One part must hold a motor, the far end of its worm and the axle of the worm wheel in line with each other, inside a plastic housing that gives under load. 50,000 a year.

Origin: the wheel's centre. X is the wheel's axis, Y points to the motor, Z to the worm. The worm's axis lies at Z 22.755, parallel to Y. The motor's face is at Y 33, with an 18 mm spigot 2.5 mm high and four M4 holes on a 29 mm circle, in line with X and Z; the screw heads are 7 mm across. The worm's tip runs in a bronze bush, 8 mm outside and 8 mm long, from Y −20.5 to −12.5. The wheel's axle is a 6 mm pin from X −1.5 to 18.5, pressed in behind the hub, which ends at X 8.

Keep clear of the wheel, 39.5 mm across from X −6 to 6, its 28 mm drum in front with a 1.5 mm spring round it, and the 12 mm worm. The spring's leg is held by an anchor. Its flat foot, 9 mm wide and 3 mm thick, is clamped under the head of the motor screw at X −14.5 and needs a seat from there down to Z −4.5. Peak loads are 320 N on the axle along Y and 150 N across the worm.

Since the mesh has to keep its centres while the housing moves, all three seats belong in one stiff piece. I die-cast it in aluminium and machine only the seats.

A 4 mm plate lies against the motor's face. A 3.5 mm bridge runs from it behind the wheel, at X 12 to 15.5, and carries the other two seats. The axle's boss, 12 mm across, spans X 8.5 to 18.5, so the pin has 10 mm of press length and the hub 0.5 mm of room. A lug reaches forward from the bridge over the wheel to hold the worm's bush in an 8 mm bore.

The plate has an 18 mm bore for the spigot and three 4.5 mm holes. The fourth motor hole, at X 14.5, falls at the bridge, so I leave it unused. The screws' side is milled flat up to X 4.5, which clears their heads. Draft is 1.5° on the bridge and lug, and the bracket is open below, so the wheel can be put in from there afterwards.

CAD program (CadQuery, mm):

```python
"""Motor bracket."""

from math import asin, cos, degrees, pi, radians, tan
import cadquery as cq

MODULE = 1.5
TEETH = 24
WORM_PITCH_D = 9
HELIX = degrees(asin(MODULE / WORM_PITCH_D))
WORM_LEAD = pi * MODULE / cos(radians(HELIX))
WHEEL_R = TEETH * WORM_LEAD / (2 * pi)
CENTRES = WHEEL_R + WORM_PITCH_D / 2
WORM_TIP = -20.5
AXLE_D = 6
MOTOR_Y = 33
CAN_D = 58
SPIGOT_D = 18
MOTOR_PCD = 29
PLATE_T, PLATE_FRONT, BRACKET_LOW, BRACKET_HIGH, BRIDGE_X, BRIDGE_T, CAST_DRAFT = 4, -20, -7, 43.5, 12, 3.5, 1.5
TIP_BUSH_D = 8
TIP_BUSH_L = 8
TIP_LUG_R = 6
AXLE_BOSS_D = 12
AXLE_BOSS = (8.5, 18.5)
SEAT_TO = 4.5
BRIDGE_TOP, BRIDGE_KNEE = CENTRES + TIP_LUG_R + 1, 19


def peg(d, tip, root, angle):
    """A cone along X, d across at its tip and wider toward its root."""
    height = abs(root - tip)
    return cq.Solid.makeCone(d / 2, d / 2 + height * tan(radians(angle)), height,
                             cq.Vector(tip, 0, 0), cq.Vector(root - tip, 0, 0))


def bracket_casting():
    """Its origin is the wheel's centre: motor plate, lug for the worm's tip, and the bridge between them with the axle's boss."""
    slope, inner, lug = tan(radians(CAST_DRAFT)), MOTOR_Y - PLATE_T, WORM_TIP + TIP_BUSH_L / 2
    reach = BRIDGE_X - PLATE_FRONT

    plate = (
        cq.Workplane("XZ", origin=(0, MOTOR_Y, 0))
        .polyline([(BRIDGE_X, BRACKET_LOW), (BRIDGE_X, BRACKET_HIGH), (-6, BRACKET_HIGH - 1),
                   (PLATE_FRONT, CENTRES + 7), (PLATE_FRONT, BRACKET_LOW + reach * slope)])
        .close()
        .extrude(2 * PLATE_T)
        .edges("|Y").filter(lambda e: e.Center().x < 0)
        .fillet(4)
    )
    # drafted inner face of the plate
    draft_plane = cq.Plane(origin=(PLATE_FRONT, inner - 0.2, 0), xDir=(0, 0, 1), normal=(-slope, -1, 0))
    plate = plate.cut(cq.Workplane(draft_plane).rect(2 * CAN_D, 2 * CAN_D).extrude(2 * PLATE_T))

    bridge = (
        cq.Workplane("YZ", origin=(BRIDGE_X, 0, 0))
        .polyline([(-7, BRACKET_LOW), (MOTOR_Y + 1, BRACKET_LOW), (MOTOR_Y + 1, BRACKET_HIGH), (inner - 3, BRACKET_HIGH),
                   (BRIDGE_KNEE, BRIDGE_TOP), (WORM_TIP - 0.5, BRIDGE_TOP), (WORM_TIP - 0.5, CENTRES - TIP_LUG_R - 1)])
        .close()
        .extrude(BRIDGE_T, taper=CAST_DRAFT)
    )
    lug_root = cq.Sketch().rect(TIP_BUSH_L, 2 * TIP_LUG_R + 0.5).vertices().fillet(1)
    tip_lug = (
        cq.Workplane(cq.Plane(origin=(BRIDGE_X, lug, CENTRES), xDir=(0, 1, 0), normal=(-1, 0, 0)))
        .placeSketch(lug_root)
        .extrude(BRIDGE_X + TIP_LUG_R, taper=CAST_DRAFT)
    )
    beyond_motor_face = cq.Workplane("XZ", origin=(0, MOTOR_Y, 0)).rect(4 * CAN_D, 4 * CAN_D).extrude(-2)

    return (
        plate.union(bridge)
        .union(tip_lug)
        .union(peg(AXLE_BOSS_D, AXLE_BOSS[0], BRIDGE_X, 3))
        .union(peg(AXLE_BOSS_D, AXLE_BOSS[1], BRIDGE_X + BRIDGE_T, 3))
        .cut(beyond_motor_face)
    )


# milled seat of the screws and the anchor
seat = (
    cq.Workplane("XY", origin=(SEAT_TO, MOTOR_Y - PLATE_T, CENTRES))
    .box(CAN_D, 2, 2 * CAN_D, centered=(False, False, True))
    .translate((-CAN_D, -2, 0))
)
motor_holes = (
    cq.Workplane("XZ", origin=(0, MOTOR_Y, CENTRES))
    .circle(SPIGOT_D / 2)
    .polarArray(MOTOR_PCD / 2, 90, 180, 3)
    .circle(4.5 / 2)
    .extrude(PLATE_T + 1.5)
)
tip_bore = cq.Workplane("XZ", origin=(0, 0, CENTRES)).circle(TIP_BUSH_D / 2).extrude(MOTOR_Y, both=True)
axle_bore = cq.Workplane("YZ").circle(AXLE_D / 2).extrude(MOTOR_Y, both=True)

result = bracket_casting().cut(seat).cut(motor_holes).cut(tip_bore).cut(axle_bore)
```
